Keeps the two side plates of a powered leg joint apart along their front edge.

- Datum: the joint's axis, with x back, y along the thigh and z across it.
- Plates: inner faces at z = ±27, front edges at x = −75, ends at y = 183. An M5 screw enters from each side at x = −58, y = 58.
- Two 8 mm clamp bolts cross at x = −58, y = 135 and 173. Each squeezes the plates with up to 9 kN.
- A thin front cover lies against x = −74. Its M3 screws are at z = 0, y = 56, 72, 88, 117 and 177.
- A brake-release button slides 2 mm along x at y = 161. Its 6 mm rod needs a guide between x = −58 and −51; in front of that lie a 15 mm flange and an 8 mm spring.
- The motor and brake behind start at x = −26.5.
- 240 a year; mass matters.

Two clamp bolts would draw the plates together, so solid metal has to stand exactly where they pass. I mill the part from 6061-T6, with full-width posts at y = 128 to 142 and 166 to 183. The window for the release button cuts into the front of both. The first keeps 14 × 15 mm and a 2 × 8 mm strip; less its 8.2 mm hole, that is 173 mm², or 52 MPa at 9 kN.

Elsewhere the load is small. A 2 mm web joins the posts, with windows that leave a 4 mm rim and a middle rib. Small 8 mm bosses in line with that rib give four of the M3 cover screws their thread; the fifth goes into the last post. Near the joint, two short blocks take the M5 plate screws.

The button's rod runs in a 6.2 mm hole through a 7 mm thick lug beside the last post. The window before it is cut 8 mm deep, to clear the flange. Milling from behind gives the posts square roots.

The part in CadQuery (millimetres):

```python
"""Spine. Spaces the plates along the front, and bears the squeeze of the slide bolts. Its windows lie behind the front cover; its lug guides the brake's release button."""

import cadquery as cq

HALF_GAP = 27
FRONT = -75
MODULE_END = 183
SLIDE_X = -58
SLIDE_BOLTS = (135, 173)
SLIDE_HOLE = 8.2
SPINE_POSTS, SPINE_BACK, SPINE_WEB, SPINE_SCREW, SPINE_RIM, SPINE_BOSS = ((52, 64), (128, 142), (166, MODULE_END)), -51, 2, 58, 4, 8
FRONT_COVER_T = 1
FRONT_SCREWS = (56, 72, 88, 117, 177)
RELEASE_Y = 161
RELEASE_ROD = 6
RELEASE_LUG = (-58, 5)
PITCH = {2.5: 0.45, 3: 0.5, 4: 0.7, 5: 0.8, 6: 1, 8: 1.25, 10: 1.5, 20: 1.5}
BOTH = (-1, 1)


def block(xs, ys, zs):
    """A box between two values on each axis."""
    size = [abs(b - a) for a, b in (xs, ys, zs)]
    return cq.Workplane("XY").box(*size).translate((sum(xs) / 2, sum(ys) / 2, sum(zs) / 2))


def tapped(spots, size, depth, way):
    """Blind threads, drilled two pitches deeper than they are tapped; way is 1 along the workplane's normal, -1 against it."""
    thread = spots.circle(size / 2).extrude(way * depth)
    drill = spots.circle((size - PITCH[size]) / 2).extrude(way * (depth + 2 * PITCH[size]))
    return thread.union(drill)


front, inner, half = FRONT + FRONT_COVER_T, HALF_GAP - SPINE_RIM, SPINE_BOSS / 2
across, (first, second, last) = (-HALF_GAP, HALF_GAP), SPINE_POSTS

part = block((front, front + SPINE_WEB), (first[0], MODULE_END), across)
for post in (second, last):
    part = part.union(block((front, SPINE_BACK), post, across))
for y in FRONT_SCREWS[:-1]:
    part = part.union(block((front, front + SPINE_BOSS), (y - half, y + half), (-half, half)))
for s in BOTH:
    part = part.union(block((front, SPINE_BACK), first, (s * 13, s * HALF_GAP)))
    window = block((front, front + SPINE_WEB), (first[1] + 2, second[0] - 2), (s * (half + 1), s * inner))
    part = part.cut(window.edges("|X").fillet(4))
    screw = cq.Workplane("XY", origin=(0, 0, s * HALF_GAP)).pushPoints([(SLIDE_X, SPINE_SCREW)])
    part = part.cut(tapped(screw, 5, 10.5, -s))
window = block((front, front + SPINE_BOSS), (second[0] + 2, last[0] + 5), (-inner, inner))
part = part.cut(window.edges("|X").fillet(4))

seat, lug = RELEASE_LUG
guide = (
    block((seat, SPINE_BACK), (RELEASE_Y - lug, last[0]), (-lug, lug))
    .union(block((seat, SPINE_BACK), (last[0], last[0] + 1), (-2 * lug, 2 * lug)))
    .edges("|X and <Y")
    .fillet(4)
    .edges(cq.selectors.BoxSelector((seat, last[0] - 0.5, -lug - 1), (SPINE_BACK, last[0] + 0.5, lug + 1)))
    .edges("|X")
    .fillet(3.2)
)
part = part.union(guide)
part = part.cut(
    cq.Workplane("YZ", origin=(seat, 0, 0))
    .center(RELEASE_Y, 0)
    .circle((RELEASE_ROD + 0.2) / 2)
    .extrude(SPINE_BACK - seat)
)
part = part.cut(
    cq.Workplane("XY", origin=(0, 0, -HALF_GAP))
    .pushPoints([(SLIDE_X, y) for y in SLIDE_BOLTS])
    .circle(SLIDE_HOLE / 2)
    .extrude(2 * HALF_GAP)
)
screws = cq.Workplane("YZ", origin=(front, 0, 0)).pushPoints([(y, 0) for y in FRONT_SCREWS])
part = part.cut(tapped(screws, 3, 6, 1))

result = part
```
